An electrician has to bring two stiff cables into the underside of a wall-mounted case. This part closes the opening there and carries both cable glands. He slides it down the cables, connects the cores, and brings it up again.

The opening is 240 x 62 with its corners cut off by 24; over the middle 88 it runs on to the plate's rear edge. Measured from the middle of the 240 x 62: M4 threads in the bottom plate at ±112, ±25, facing down. The glands are M40, at ±90 on the centre line. Each needs a 40.3 hole and has a 10 long thread and an inner nut, 50 across flats and 7 high. The nuts must not enter the opening.

Keep within 130 to each end, 40 to front and rear, and 25 below the plate. A cable may be pulled down with 190 N. The part must be earthed through its fixing. Indoors, 3,000 a year.

Nuts that stay below the opening mean a tray rather than a flat lid. I fold it from 1.5 mm DC01 and powder-coat it. It is 246 x 70, so it laps the opening by 3 at the ends and 4 along the sides, except where the opening runs on to the rear.

It is 18 deep. The gland's thread rises 8.5 above the floor, which leaves 8 under the plate for the cores to start spreading.

The fixing holes are 4.5, for long M4 screws through the floor. They lie 33.3 from a gland's axis. The nut's corners reach 28.9, so even as it turns it misses the screw by 2.4. A pull of 190 N puts about 86 N on each of the two nearer screws, or 10 MPa.

Serrated washers under the screw heads bite through the paint and earth the tray. The short walls are folded first and the long ones between them, with seams of 0.3.

The part in build123d (millimetres):

```python
"""Hatch."""

from build123d import *

CLEAR_M4 = 4.5
SHEET = 1.5
BEND_R = 1.5  # inside radius
FOLD = SHEET + BEND_R  # from the outside of a flange to the start of its bend
RELIEF = 0.8
HATCH_L, HATCH_W, HATCH_H = 246, 70, 18
HATCH_SCREWS = [(s * 112, t * 25) for s in (-1, 1) for t in (-1, 1)]
HATCH_SEAM = 0.3  # between its walls
GLAND_X = 90
GLAND_HOLE = 40.3
HANGING = (Align.CENTER, Align.CENTER, Align.MAX)
UP = (0, 0, 1)
SIDES = (-1, 1)


def shifted(points, by):
    """The line through the points, moved to its left."""
    ways = [(Vector(b) - Vector(a)).normalized() for a, b in zip(points, points[1:])]
    lefts = [Vector(-w.Y, w.X) for w in (ways[0], *ways, ways[-1])]
    moved = [Vector(p) + (a + b) * (by / (1 + a.dot(b))) for p, a, b in zip(points, lefts, lefts[1:])]
    return [(p.X, p.Y) for p in moved]


def folded(points, thickness=SHEET, radii=None, plane=Plane.XY):
    """Section of a folded sheet: one face runs through the points, the metal lies to its left; radii are inside."""
    other = shifted(points, thickness)
    with BuildSketch(plane) as section:
        Polygon(*points, *reversed(other), align=None)
        for k, radius in enumerate(radii or [BEND_R] * (len(points) - 2), 1):
            turns_left = (Vector(points[k]) - Vector(points[k - 1])).cross(Vector(points[k + 1]) - Vector(points[k])).Z > 0
            for corner, outside in ((points[k], turns_left), (other[k], not turns_left)):
                fillet(section.vertices().sort_by_distance((*corner, 0))[0], radius + thickness * outside)
    return section.sketch


HATCH_LINE = [(-FOLD - RELIEF, 0), (0, 0), (0, HATCH_H)]
HATCH_WALLS = [*[((s * HATCH_L / 2, 0), 90 - 90 * s, HATCH_W) for s in SIDES], *[((0, s * HATCH_W / 2), 90 * s, HATCH_L) for s in SIDES]]


def hatch_floor():
    """The flat of the hatch, up to where its bends begin."""
    with BuildSketch() as floor:
        Rectangle(HATCH_L - 2 * FOLD, HATCH_W - 2 * FOLD)
        with GridLocations(HATCH_L - 2 * FOLD, HATCH_W - 2 * FOLD, 2, 2):
            Rectangle(2 * RELIEF, 2 * RELIEF, mode=Mode.SUBTRACT)
        with GridLocations(2 * GLAND_X, 0, 2, 1):
            Circle(GLAND_HOLE / 2, mode=Mode.SUBTRACT)
        with Locations(*HATCH_SCREWS):
            Circle(CLEAR_M4 / 2, mode=Mode.SUBTRACT)
    return floor.sketch


with BuildPart() as hatch:
    extrude(hatch_floor(), amount=SHEET, dir=UP)
    for middle, angle, side in HATCH_WALLS:
        across = Plane(Location(middle, angle) * Plane.XZ.location)
        extrude(folded(HATCH_LINE, plane=across), amount=side / 2 - FOLD - RELIEF, both=True)
        with Locations(Location(middle, angle)), Locations((-SHEET / 2, 0, HATCH_H)):  # above the reliefs the walls close the corners
            Box(SHEET, side - 2 * (SHEET + HATCH_SEAM), HATCH_H - FOLD - RELIEF, align=HANGING)

result = hatch.part
```
